Cover for the robot's front right wheel unit; the same piece, turned half round, serves the rear left. x to the right and y forward from the robot's middle, z from the floor.

It stands on a deck at z 409. Free spots on the deck: (189, 228), (228, 189), (138, 185), (199, 154), (153, 116). A catch plate, top face at z 402, hooks under the deck and takes 3.5 thread-forming screws at (199, 238), (238, 199), (218, 242), (242, 218). The nose cover, whose flank is near x 122, offers tabs for two more at (131, 30, 417) and (131, 160, 435). The rear covers begin at y = -0.5, and a foam tape fills the seam.

Below, the wheel's cover turns at radius 97 about (205, 205), rim at z 322. A servo, 42 across, stands at (169, 169) up to z 411. Both can rise 10. A 19 mm ultrasonic sensor looks out along the diagonal at z 390.

Someone may lean on it with 150 N at (225, 225). 100 a year.

One hundred a year of a large visible skin justifies moulding it, in ASA with a 3 mm wall, then painting it. The sensor's hole is drilled after moulding, square to the tip's flat end, which looks 1.5 degrees upward.

The leaning load decides the supports. Five hollow feet, 12 outside and 9 inside, stand on the deck, so the deck carries the weight and the screws only tie. The load falls 23 outside the two outer feet: 150 × 0.023 = 3.5 N m, which pulls with about 40 N at the forward nose screw, 89 behind those feet. Four posts at the tip take the catch, which stops the tip from being lifted.

All posts are hollow and have only 0.8 radius at the root, to keep sink marks off the painted face. That alone isn't enough: with draft inside and out, their walls are 2.2 to 3.1 thick at the root, where a plain 3 skin bears about 1.8, so marks would show. So each bore goes 1 deep into the skin, and a groove about 2 wide and 1 deep runs round each root. The biggest ball that fits into a root is then 2 + 3.1² ÷ (4 × 2) = 3.2 across, and a 1.8 wall on the plain skin would make it 3 + 1.8² ÷ (4 × 3) = 3.3. The crease between fender and side skirt is rounded 1.5 on one face and 4.5 on the other, which keeps the wall even.

The edge stays 0.5 off the nose cover, for a bead of sealant, and 0.5 short of y = 0.

Over the wheel's cover the lower edge lies at z 358. At 335 the rim, risen to 332, would leave 3, which can crush a finger; at 358 it leaves 26, and a finger needs 25. The edge keeps this height wherever it lies within 122 of (205, 205), which is 25 beyond the radius at which the wheel's cover turns. Only behind y 83 does it slope down, to the side skirt's 314 at y 70.

CAD program (FreeCAD, mm):

```python
"""Fender B. Here x runs to the robot's left and y to its rear, so the part lies at negative x and y; z is from the floor. It is drawn as the front left fender, and mirrored at the end."""

import math
import FreeCAD as App
import Part
from FreeCAD import Vector

X, Y, Z = Vector(1, 0, 0), Vector(0, 1, 0), Vector(0, 0, 1)
WALL, SEAM = 3, 0.5  # cover wall, gap each side of a seam
DRAFT = 0.02  # of moulded faces, a little over one degree
INSIDE_R, OUTSIDE_R = WALL / 2, WALL / 2 + WALL  # where moulded walls meet
ROOT_R = 0.8  # of a post behind a painted skin: small, so that the skin doesn't sink
ROOT_GROOVE, ROOT_DEPTH = 2.5, 1  # width of the groove round a post's root, less the post's draft; how deep groove and bore go into the skin
PILOT = 2.8
BOSS_D = 7.5

TRACK = 410  # and the wheelbase


def in_plan(u, v):
    """A point of a steering unit, as its distances from the robot's two middle planes."""
    return TRACK / 2 - (u + v) / 2 ** 0.5, TRACK / 2 - (u - v) / 2 ** 0.5


DECK_Z = 403
DECK_T = 6
DECK_TOP = DECK_Z + DECK_T
FENDER_SCREWS = [(131, 30, 413), (131, 160, 431)]
TAB_T = 4
FENDER_FEET, FENDER_FOOT = [(-5, 27), (-5, -27), (62, 33), (40, -32), (100, -26)], (12, 9)  # its feet on the deck: places from the wheel unit's steering axis, toward the robot's middle and across; outside and bore
CATCH_Z = DECK_Z - 1
CATCH_SCREWS = [(u, s * v) for u, v in ((-19, 28), (-36, 17)) for s in (1, -1)]
BASE_TOP, NOSE_X, NOSE_R = 470, 122, 10
NOSE_CHIN, NOSE_BROW, NOSE_CREST, NOSE_JAW, NOSE_TEMPLE = (57, -310, 290), (60, -296, 407), (96, -178, BASE_TOP), (NOSE_X, -210, 317), (NOSE_X, -200, 424)
FENDER_RISE = 1.5  # degrees, so that its tip has draft
FENDER_WAY = App.Placement(Vector(0, 0, 0), App.Rotation(Z, -45) * App.Rotation(Y, -FENDER_RISE))
SKIRT_WAY = App.Placement(Vector(0, 0, 0), App.Rotation(Z, -90))
FENDER_ROWS = [(u, -half, half, low, high, n, 308) for u, half, low, high, n in [(119, 79, 227, 457, 3.5), (189, 75.5, 225, 452, 3.5), (244, 71.5, 224, 442, 3.8), (289, 64.5, 222, 430, 4.3), (314, 55.5, 222, 425, 4.4),
                                                                                 (334, 42.5, 227, 418, 4.3), (344, 31.5, 238, 411, 4.1), (350, 21, 255, 403, 4)]]
SKIRT_ROWS = [(-30, -178, 178, 200, 466, 2.7, 300), (60, -178, 178, 200, 466, 2.7, 300), (135, -186, 186, 200, 466, 2.7, 300)]
FENDER_EDGE, SKIRT_EDGE, FENDER_SONAR_Z = 358, (314, 70, 83), 390  # the edges leave a finger's 25 over the wheel's cover, and beside it
SONAR_D = 19


def spline(points, start, end):
    """The smooth cubic curve that passes the points at parameters 0, 1, 2 and so on, with the given derivatives at its ends."""
    diagonal, sums = [2.0], [points[0] * 3 + start]
    for point in points[1:-1]:
        sums.append(point * 6 - sums[-1] * (1 / diagonal[-1]))
        diagonal.append(4 - 1 / diagonal[-1])
    inner = [(points[-1] * 3 - end - sums[-1] * (1 / diagonal[-1])) * (1 / (2 - 1 / diagonal[-1]))]  # from the last to the first
    for d, total in zip(reversed(diagonal), reversed(sums)):
        inner.append((total - inner[-1]) * (1 / d))
    poles = [points[0], points[0] + start * (1 / 3), *inner[-2:0:-1], points[-1] - end * (1 / 3), points[-1]]
    curve = Part.BSplineCurve()
    curve.buildFromPolesMultsKnots(poles, [4] + [1] * (len(points) - 2) + [4], [float(k) for k in range(len(points))], False, 3)
    return curve.toShape()


def section(x, y0, y1, z0, z1, n, mid, lean):
    """The outline across X at x: y0 to y1 wide at height mid, z0 to z1 high. n: 2 an ellipse, 3 full, 6 nearly square.
    lean: the draft to each side of mid."""
    y, half, edges = (y0 + y1) / 2, (y1 - y0) / 2, []
    for high in (z1 - mid, z0 - mid):
        turns = [k * math.pi / 400 for k in range(401)]
        rise = [abs(math.sin(t)) ** (2 / n) if 0 < k < 400 else 0 for k, t in enumerate(turns)]
        fine = [(y + (half - lean * abs(high) * r) * math.copysign(abs(math.cos(t)) ** (2 / n), math.cos(t)), mid + high * r) for t, r in zip(turns, rise)]
        run = [0]
        for a, b in zip(fine, fine[1:]):
            run.append(run[-1] + math.dist(a, b))
        points, i = [fine[0]], 0
        for k in range(1, 12):
            s = run[-1] * k / 12
            while run[i + 1] <= s:
                i += 1
            points.append([a + (b - a) * (s - run[i]) / (run[i + 1] - run[i]) for a, b in zip(fine[i], fine[i + 1])])
        points.append(fine[-1])
        ways = [Vector(0, -lean * abs(high), way * high).normalize() * (run[-1] / 12) for way in (1, -1)]
        edges.append(spline([Vector(x, *p) for p in points], *ways))
    return Part.Wire(edges)


def even(rows, count):
    """Rows at even steps, on curves that pass through the given ones and never overshoot them."""
    steps = [math.hypot(b[0] - a[0], max(abs(v - u) for u, v in zip(a[1:5], b[1:5]))) for a, b in zip(rows, rows[1:])]
    rates = [[(v - u) / h for u, v in zip(a, b)] for a, b, h in zip(rows, rows[1:], steps)]
    slopes = [rates[0], *([2 * p * q / (p + q) if p * q > 0 else 0 for p, q in zip(a, b)] for a, b in zip(rates, rates[1:])), rates[-1]]
    out = []
    for i in range(count):
        s, k = i * sum(steps) / (count - 1), 0
        while k < len(steps) - 1 and s > steps[k]:
            s, k = s - steps[k], k + 1
        t, h = s / steps[k], steps[k]
        out.append([(1 + 2 * t) * (1 - t) ** 2 * a + t * (1 - t) ** 2 * h * p + t * t * (3 - 2 * t) * b + t * t * (t - 1) * h * q for a, b, p, q in zip(rows[k], rows[k + 1], slopes[k], slopes[k + 1])])
    return out


def body(rows, wall, at, lean):
    """A smooth solid through the rows. With wall: the room inside it, which stops short of the shut last end and runs past the open first one."""
    count = min(3 * len(rows), 20)
    if wall:
        rows = even(rows, 80)
        slope = lambda k, i: (rows[min(k + 1, 79)][i] - rows[max(k - 1, 0)][i]) / (rows[min(k + 1, 79)][0] - rows[max(k - 1, 0)][0])
        rows = [[r[0], *(r[i] + wall * math.hypot(1, slope(k, i)) * (1 if i % 2 else -1) for i in range(1, 5)), *r[5:]] for k, r in enumerate(rows)]
        first, last = rows[0][0] - 1, rows[-1][0] - wall
        rows = [r for r in rows if first <= r[0] <= last]
        rows[0][0], rows[-1][0] = first, last
    solid = Part.makeLoft([section(*r, lean) for r in even(rows, count)], True, False, False, 8)
    solid.Placement = at
    return solid


def rod(d, start, along, length):
    return Part.makeCylinder(d / 2, length, start, along)


def cone(d, start, along, length):
    """A rod that grows by the draft."""
    return Part.makeCone(d / 2, d / 2 + DRAFT * length, length, start, along)


def slab(xs, ys, zs):
    return Part.makeBox(*(abs(b - a) for a, b in (xs, ys, zs)), Vector(min(xs), min(ys), min(zs)))


def pilot_pin(mouth, along, d=PILOT, length=60):
    """The cored hole of a moulded post, long enough to reach into any skin."""
    return Part.makeCone(d / 2, (d - DRAFT * length) / 2, length, mouth, along)


LEAN = 1.5 * DRAFT  # of the skins, at the mould's parting


def facet(a, b, c):
    """The plane through three points of the nose, as a point and the normal that points out."""
    a, b, c = Vector(a), Vector(b), Vector(c)
    normal = (b - a).cross(c - a).normalize()
    return a, normal if normal.dot(a - Vector(0, -100, 350)) > 0 else normal * -1


NOSE_FRONT, NOSE_SLOPE = facet(NOSE_CHIN, NOSE_BROW, Vector(NOSE_BROW) + X), facet(NOSE_BROW, NOSE_CREST, Vector(NOSE_BROW) + X)


def nose_body(grow):
    """The faceted middle of the base, with rounded edges."""
    sides = [facet(*[(s * x, y, z) for x, y, z in corners]) for s in (1, -1) for corners in ((NOSE_CHIN, NOSE_BROW, NOSE_JAW), (NOSE_BROW, NOSE_CREST, NOSE_TEMPLE))]
    flanks = [(Vector(s * NOSE_X, 0, NOSE_TEMPLE[2]), Vector(s, 0, DRAFT).normalize()) for s in (1, -1)]
    nose = slab((-NOSE_X, NOSE_X), (-340, 40), (250, BASE_TOP - NOSE_R))
    for point, normal in (NOSE_FRONT, NOSE_SLOPE, *sides, *flanks):
        nose = nose.cut(rod(2000, point - normal * NOSE_R, normal, 1000))  # all that lies outside the plane
    return nose.Solids[0].makeOffsetShape(NOSE_R + grow, 0.0001, inter=True, join=0)


def fender_bodies(wall=0):
    """The front left fender, along the diagonal, and the skirt behind it."""
    return [body(FENDER_ROWS, wall, FENDER_WAY, LEAN), body(SKIRT_ROWS, wall, SKIRT_WAY, LEAN)]


def fender_seat():
    """The sonar's place on the flat tip, and the tip's normal."""
    normal = FENDER_WAY.Rotation.multVec(X)
    start, along = Vector(300, -300, FENDER_SONAR_Z), Vector(-1, 1, 0)
    return start + along * ((FENDER_ROWS[-1][0] - start.dot(normal)) / along.dot(normal)), normal


def fender_openings():
    """All that lies below the edge of fender and skirt."""
    skirt, skirt_y, skirt_end = SKIRT_EDGE
    outline = [(40, 150), (40, skirt), (-skirt_y, skirt), (-skirt_end, FENDER_EDGE), (-330, FENDER_EDGE), (-330, 150), (40, 150)]
    return Part.Face(Part.makePolygon([Vector(-50, y, z) for y, z in outline])).extrude(X * 380)


def fender_blend(wall=0):
    """Fender and skirt as one, with the crease between them and the edge of the tip rounded."""
    inner = NOSE_X - 4
    front, skirt = fender_bodies(wall)
    blend = front.fuse(skirt)
    blend = blend.cut([slab((-200, inner), (-100, 40), (0, 500)), slab((-200, 300), (-300, 40), (0, 300)), slab((200, 300), (-300, -200), (0, FENDER_EDGE - 28))])  # the rounds run out past the cover's edges
    for near, radius in (((163, -61, 388), INSIDE_R + wall), ((240, -240, 412), OUTSIDE_R - wall)):
        spot = Part.Vertex(*near)
        blend = blend.makeFillet(radius, [min(blend.Edges, key=lambda edge: edge.distToShape(spot)[0])])
    return blend


def fender_shell():
    shell = fender_blend().cut(fender_blend(WALL))
    shell = shell.cut(fender_openings())
    return shell.common(slab((100, 300), (-SEAM, -300), (200, 500)))


def fender_moulding():
    skirt_post, fender_post = [Vector(x, -y, z + TAB_T) for x, y, z in FENDER_SCREWS]
    inside = lambda points, z: [Vector(x, -y, z) for x, y in (in_plan(*point) for point in points)]
    standing, catching = inside(FENDER_FEET, DECK_TOP), inside(CATCH_SCREWS, CATCH_Z)
    posts = [(post, BOSS_D, PILOT) for post in [fender_post] + catching] + [(foot, *FENDER_FOOT) for foot in standing]  # its feet on the deck, and the posts of its catch
    room, skirt_room = fender_bodies(WALL - ROOT_DEPTH)  # the posts' bores, and the grooves round their roots, end here within the skin
    middle, skirt_middle = fender_bodies(WALL / 2)  # posts run to the middle of the cover's wall

    grooves = [rod(d + 2 * ROOT_GROOVE, post, Z, 60) for post, d, bore in posts]
    grooves = grooves[0].multiFuse(grooves[1:]).common(room)
    fender = fender_shell().cut(nose_body(SEAM))
    fender = fender.cut([grooves, rod(BOSS_D + 2 * ROOT_GROOVE, skirt_post, Z, 60).common(skirt_room)])
    fender = fender.multiFuse([cone(BOSS_D, skirt_post, Z, 200).common(skirt_middle)] + [cone(d, post, Z, 200).common(middle) for post, d, bore in posts])
    roots = [edge for face in fender.Faces if isinstance(face.Surface, Part.Cone) for edge in face.Edges if isinstance(edge.Curve, Part.BSplineCurve)]  # only the posts are conical
    fender = fender.makeFillet(ROOT_R, roots)
    return fender.cut([pilot_pin(skirt_post, Z).common(skirt_room)] + [pilot_pin(post, Z, bore).common(room) for post, d, bore in posts])


def make_fender_a():
    seat, normal = fender_seat()
    return fender_moulding().cut(rod(SONAR_D, seat + normal * 4, normal * -1, 4 * WALL))  # drilled through the wall after moulding


result = make_fender_a().mirror(Vector(0, 0, 0), X)
Part.show(result)
```
